Wanted: the heel pedal of a mini bike's brake, 1,000 a year.

Datum: the brake shaft's axis; x forward along the frame rail, z up, y left from the bike's centre. The rail itself slopes 2° down to the front.

- The shaft is 15.875 mm thick, its boss ends at y = 92, and the pedal is welded to it.
- The left heel comes down at x = 180 to 250, outside a guard at y = 109, slightly below the shaft. The sole must not slip when wet, and should find a level surface as the brake bites, 6.5° down.
- Released, the pedal must rest on the rail: a 25.4 mm tube at y = 80, its top at z = -10.65.
- At 19° down it must stop on the engine plate, whose top is at z = -6.65, from x = 61 forward and out to y = 82.5. This protects the brake from a stamp.
- Stamp: 785 N at y = 150.

Arm, pad and both stops can come from one flat blank, so this is laser-cut S355MC, folded three times with a 9 mm inside radius.

The arm stands at y = 95 to 101, just outside the boss, and is 34 mm deep. A stamp lands 52 mm outside its middle, and twists it with 785 × 52 = 41 N m. With the pedal on its front stop, the engine plate's edge pushes that stop up with 785 × 199 / 140.5 = about 1,110 N, 15.5 mm inside the arm's middle. This adds 17 N m the same way, so between stop and shaft the arm carries 58 N m. In 6 mm plate that gives about 165 MPa of shear, and S355MC yields at about 205; 4 mm would see over 300 MPa and yield.

The pad is 70 mm long and reaches y = 190. It rises 8° from the rail's line, which the 2° slope and 6.5° of travel bring to within half a degree of level. Nine 12 mm holes give the heel grip.

Behind the shaft a tail folds inward, and its lower edge rests on the rail. Ahead of it a finger, 20 mm wide, folds inward over the engine plate. Its underside is 39.5 mm above the axis, so it lands at 19°. Both reach in to y = 70.

The part in FreeCAD (millimetres):

```python
"""Brake pedal. Its tail rests on the rail; its finger lands on the engine plate and takes a stamp that the rest of the brake could not."""

import math
import FreeCAD as App
import Part
from FreeCAD import Vector

TUBE = 25.4
PLATE = 4
TIP_R = 8
BRAKE_LIMIT = 19
BOSS_D = 21.3
BOSS_BORE = 16
PEDAL_T, PEDAL_BEND, PEDAL_Y, PEDAL_TOP, PEDAL_DEPTH, PEDAL_SLOPE, PEDAL_KNEE = 6, 9, 95, 13, 34, 16, 100
PAD_X, PAD_Z, PAD_L, PAD_W, PAD_RISE, PAD_HOLE, PAD_PITCH = 178, -20, 70, 95, 8, 12, 21  # its face lies level as the brake bites
TAIL_STOP_X, FINGER_X, FINGER_W, STOP_W = -30, 135, 20, 25


def sin(angle):
    return math.sin(math.radians(angle))


def cos(angle):
    return math.cos(math.radians(angle))


def at(place, x=0, y=0, z=0):
    return place.multVec(Vector(x, y, z))


DECK_TOP = TUBE / 2 + PLATE
BRAKE_Z = (TUBE + BOSS_D) / 2
FINGER_Z = (DECK_TOP - BRAKE_Z + FINGER_X * sin(BRAKE_LIMIT)) / cos(BRAKE_LIMIT)
PAD = App.Placement(Vector(PAD_X, 0, PAD_Z), App.Rotation(Vector(0, 1, 0), -PAD_RISE))  # where the pad's bend leaves the arm


def pedal_outline(tail, finger, pad):
    """The arm from the side; its tail, finger and pad reach to these limits."""
    foot, knee = -BOSS_D / 2, PEDAL_TOP - PEDAL_KNEE * sin(PEDAL_SLOPE) / cos(PEDAL_SLOPE)
    corners = [at(PAD, x, 0, z) for x, z in ((0, -PEDAL_DEPTH), (PAD_L, -PEDAL_DEPTH / 2), (PAD_L, pad), (0, pad), (0, 0))]
    return [(tail, PEDAL_TOP), (tail, foot), (TAIL_STOP_X / 2, foot), (0, PEDAL_TOP - PEDAL_DEPTH), (PEDAL_KNEE, knee - PEDAL_DEPTH), *[(c.x, c.z) for c in corners],
            (FINGER_X, knee), (FINGER_X, finger), (FINGER_X - FINGER_W, finger), (FINGER_X - FINGER_W, knee), (PEDAL_KNEE, knee), (0, PEDAL_TOP)]


PAD_HOLES = [(PAD_L / 2 + x * PAD_PITCH, PAD_W - 14 - y * PAD_PITCH) for x in (-1, 0, 1) for y in range(3)]

arm, radius = PEDAL_Y + PEDAL_T / 2, PEDAL_BEND + PEDAL_T / 2
tail, finger = TAIL_STOP_X + radius, FINGER_Z - PEDAL_BEND


def fold(origin, normal, reach, width):
    """A strip that leaves the arm, bends and runs sideways to its reach."""
    side = math.copysign(1, reach)
    outer, inner = arm - side * PEDAL_T / 2, arm + side * PEDAL_T / 2
    bend_end, end = arm + side * radius, PEDAL_Y + reach
    up = normal.cross(Vector(0, 1, 0))

    def point(y, height):
        return origin + Vector(0, y, 0) + up * height

    def bend(r):
        middle = point(bend_end - side * r * cos(45), r * sin(45))
        return Part.Arc(point(bend_end - side * r, 0), middle, point(bend_end, r)).toShape()

    strip = Part.makePolygon([
        point(bend_end, PEDAL_BEND + PEDAL_T),
        point(end, PEDAL_BEND + PEDAL_T),
        point(end, PEDAL_BEND),
        point(bend_end, PEDAL_BEND),
    ])
    root = Part.makePolygon([point(inner, 0), point(inner, -1), point(outer, -1), point(outer, 0)])
    outline = Part.Wire([bend(PEDAL_BEND + PEDAL_T), *strip.Edges, bend(PEDAL_BEND), *root.Edges])
    return Part.Face(outline).extrude(normal * -width)


folds = [(Vector(tail, 0, PEDAL_TOP), Vector(0, 0, 1), -STOP_W, PEDAL_TOP + BOSS_D / 2),
         (Vector(FINGER_X, 0, finger), Vector(1, 0, 0), -STOP_W, FINGER_W),
         (at(PAD, PAD_L), Vector(cos(PAD_RISE), 0, sin(PAD_RISE)), PAD_W, PAD_L)]

points = [Vector(x, PEDAL_Y, z) for x, z in pedal_outline(tail, finger, 0.5)]
pedal = Part.Face(Part.makePolygon(points + points[:1])).extrude(Vector(0, PEDAL_T, 0))
pedal = pedal.cut(Part.makeCylinder(BOSS_BORE / 2, PEDAL_T, Vector(0, PEDAL_Y, 0), Vector(0, 1, 0)))
for origin, normal, reach, width in folds:
    pedal = pedal.fuse(fold(origin, normal, reach, width)).removeSplitter()

pad_end = max(pedal.Faces, key=lambda f: f.CenterOfMass.y)
pedal = pedal.makeFillet(TIP_R, [e for e in pad_end.Edges if e.Length < PAD_L / 2])

pad_up = Vector(-sin(PAD_RISE), 0, cos(PAD_RISE))
holes = [
    Part.makeCylinder(PAD_HOLE / 2, PEDAL_T / 2, at(PAD, x, PEDAL_Y + y, radius), way)
    for x, y in PAD_HOLES
    for way in (pad_up, pad_up * -1)
]
pedal = pedal.cut(holes)  # the heel grips in these

result = pedal
Part.show(result)
```
